In a chain drive, an extra bearing supports the free end of the gearbox shaft. Its plate stands off the motor's mounting plate on three posts, and this is one of them.

- The two plates' faces are 85 mm apart and must be parallel.
- An M10 screw runs through both plates and the post, and clamps them with about 25 kN.
- Chain pull puts about 5 kN on the bearing's plate, crosswise to the posts and shared by the three.
- The posts pass through a window in a fixed stand, and the drive can be shifted up, down and sideways. That leaves 13.5 mm round the screw's axis.
- Oil mist from the chains, no water.
- 360 a year, always used in sets of three.

Under a crosswise load each post bends like a short column held at both ends: 5000/3 × 85/2 = 70,800 N mm. A post 25 mm thick with an 11 mm bore has a section modulus of 1476 mm³, so bending puts 48 MPa on it. The screw's clamping adds 25,000/396 = 63 MPa, which makes 111 MPa, less than half of the 240 MPa or so at which 6061-T6 yields. At 16 mm the two would be about 227 and 236 MPa, together far more than it can bear. The thick post also has the wide end faces that keep the joint from gaping; that takes about 19 kN of the screw's 25. Its radius of 12.5 mm leaves 1 mm to the window at the ends of the drive's travel.

The shape is as plain as it can be: a round bar, drilled through, with 0.5 mm chamfers on both outer edges. Tumbling takes off the burrs that would lift it off the plates. It is turned, parted off and then faced to 85 mm. The length is the one size that matters, because three unequal posts would tilt the bearing.

The model, in CadQuery:

```python
"""Bearing post."""

import cadquery as cq

CLEAR = {3: 3.4, 4: 4.5, 5: 5.5, 6: 6.6, 8: 9, 10: 11, 16: 17.5}  # ISO 273 clearance holes
LEAD_IN = 1
STAND_X = 302
PLATE_T = 12
OUTBOARD_X = 386
OUTBOARD_W = 14
BRIDGE_POST_D = 25
BRIDGE_X = OUTBOARD_X + (OUTBOARD_W - PLATE_T) / 2
BRIDGE_POST_L = BRIDGE_X - STAND_X

post = (
    cq.Workplane("XY")
    .circle(BRIDGE_POST_D / 2)
    .extrude(BRIDGE_POST_L)
    .edges("%CIRCLE")
    .chamfer(LEAD_IN / 2)
    .faces(">Z")
    .workplane()
    .hole(CLEAR[10])
)

result = post
```
